This part closes the neck of a radiator valve and houses the return spring of its pin. Heights are from the neck's end face, on which it seats.

- Neck: M18 x 1, 10 mm deep, 17 mm inside the thread. Below it a smooth 16 mm bore from 12.7 to 18 mm down, for a 13.5 x 1.5 O-ring.
- Pin: 3.95 mm, sliding 2.7 mm, with a 3.8 x 1.25 O-ring.
- Spring: 8.8 mm across, 24 N or more, on a 9 mm washer whose underside is 14.53 mm down. The washer also has to keep the pin's O-ring in.
- Disc holder: 13.5 mm across; it stops against this part 18.53 mm down.
- Gland: seats 7 mm up. M12 x 1, reaching 7 mm below its seat, with a 10 x 1.5 O-ring 0.8 to 2.8 mm below it that needs a 12.5 mm bore.

Water at 10 bar and 110 °C presses from below. Tightened to 15 N m; the gland to 4 N m. We need 300,000 a year.

Everything here is round about one axis except the spanner flats, so it is turned from 19 mm hexagon bar in free-cutting brass C360. It is 25.5 mm long, 7 mm of that above the seat.

The outer ring sits in a 13.6 mm groove, which squeezes it 20% in the 16 mm bore. On its groove it measures 16.6 mm and so clears the 17 mm inside the neck's thread.

The pin's ring lies in an open 6 mm counterbore, 1.7 mm deep, squeezed 18%. The spring's washer is its lid: 10 bar lift it with 16 N, and the spring holds it with 24 N. Below the ring, 2.3 mm of 4 mm bore guides the pin. Guide and counterbore are cut in one chucking so that they share an axis.

The spring chamber is 9.5 mm across, which clears spring and washer. A relief behind the M18 thread lets the shoulder seat.

The model, in CadQuery:

```python
"""Insert."""

from math import radians, tan
import cadquery as cq

INSERT_D, GLAND_D, FINE = 18, 12, 1  # M18 x 1 and M12 x 1, tightened on their shoulders to 15 and 4 N m
STROKE, BITE = 2.5, 0.03  # at the closing dimension the seat has just bitten into the disc
HEAD_Y = 29
SEAT_Y = 3
CHAMBER_D = 16
LEAD_IN = 1.2
GUIDE_D = 4
BUSH_D = 13.5
BUSH_T = 2.5
DISC_T = 2.5
INSERT_AF, INSERT_H, INSERT_THREAD_L, RELIEF, RELIEF_D, LAND_Z = 19, 7, 8.5, 2, 16.5, -16.5
INSERT_GROOVE_D, INSERT_GROOVE = 13.6, (-15.2, -13.2)
GUIDE_L, POCKET_D, POCKET_L, SPRING_BORE, TAPPED_Z = 4, 6, 1.7, 9.5, -1.5  # the stem rings lie in open counterbores
GLAND_GROOVE = (-2.8, -0.8)
GLAND_SEAL_D = 12.5
FACE_Z = -BUSH_T - DISC_T  # the sealing face, from the stem's shoulder
STEM_Y = SEAT_Y - BITE + STROKE - FACE_Z
FLOOR_Y = STEM_Y + GUIDE_L


def slope(angle):
    return tan(radians(angle))


def section(points):
    """Half section through (diameter, level) points, to revolve about the plane's second axis."""
    return cq.Workplane("XZ").polyline([(d / 2, level) for d, level in points]).close()


INSERT_OUTSIDE = [(BUSH_D - 1, STEM_Y - HEAD_Y), (CHAMBER_D - 0.1, LAND_Z), (CHAMBER_D - 0.1, -INSERT_THREAD_L), (INSERT_D, 1 - INSERT_THREAD_L), (INSERT_D, 0)]
INSERT_INSIDE = [(GLAND_SEAL_D + 0.9, INSERT_H), (GLAND_SEAL_D, INSERT_H - LEAD_IN), (GLAND_SEAL_D, INSERT_H + GLAND_GROOVE[0]),
                 (GLAND_D - FINE, INSERT_H + GLAND_GROOVE[0] - 0.4), (GLAND_D - FINE, TAPPED_Z - 1.8), (SPRING_BORE, TAPPED_Z - 2.3), (SPRING_BORE, FLOOR_Y - HEAD_Y)]
INSERT_POCKET = [(POCKET_D + 0.4, FLOOR_Y - HEAD_Y), (POCKET_D, FLOOR_Y - HEAD_Y - 0.4), (POCKET_D, FLOOR_Y - HEAD_Y - POCKET_L)]


def outside(points):
    """The ring of stock that is turned off round an outline."""
    return [*points, (50, points[-1][1]), (50, points[0][1])]


def inside(points):
    """The core that an outline encloses, in to the axis."""
    return [(0, points[0][1]), *points, (0, points[-1][1])]


def band(d, start, end):
    return [(d, start), (d, end)]


def hexagon_top(af, z):
    """The 30 degree chamfer on the corners of a hexagon whose top is at z."""
    return [(af - 0.4, z), (1.2 * af - 0.4, z - 0.1 * af * slope(30))]


insert = (
    cq.Workplane("XY")
    .polygon(6, INSERT_AF, circumscribed=True)
    .extrude(INSERT_H)
    .rotate((0, 0, 0), (0, 0, 1), 30)
    .union(section(inside(INSERT_OUTSIDE)).revolve())
)
# chamfer, thread relief and ring groove
for cut in (hexagon_top(INSERT_AF, INSERT_H), band(RELIEF_D, -RELIEF, 0), band(INSERT_GROOVE_D, *INSERT_GROOVE)):
    insert = insert.cut(section(outside(cut)).revolve())
# spring chamber, thread for the gland, counterbore for the stem ring, and stem guide
for cut in (INSERT_INSIDE, band(GLAND_D, INSERT_H, TAPPED_Z), INSERT_POCKET, band(GUIDE_D, 0, -HEAD_Y)):
    insert = insert.cut(section(inside(cut)).revolve())

result = insert
```
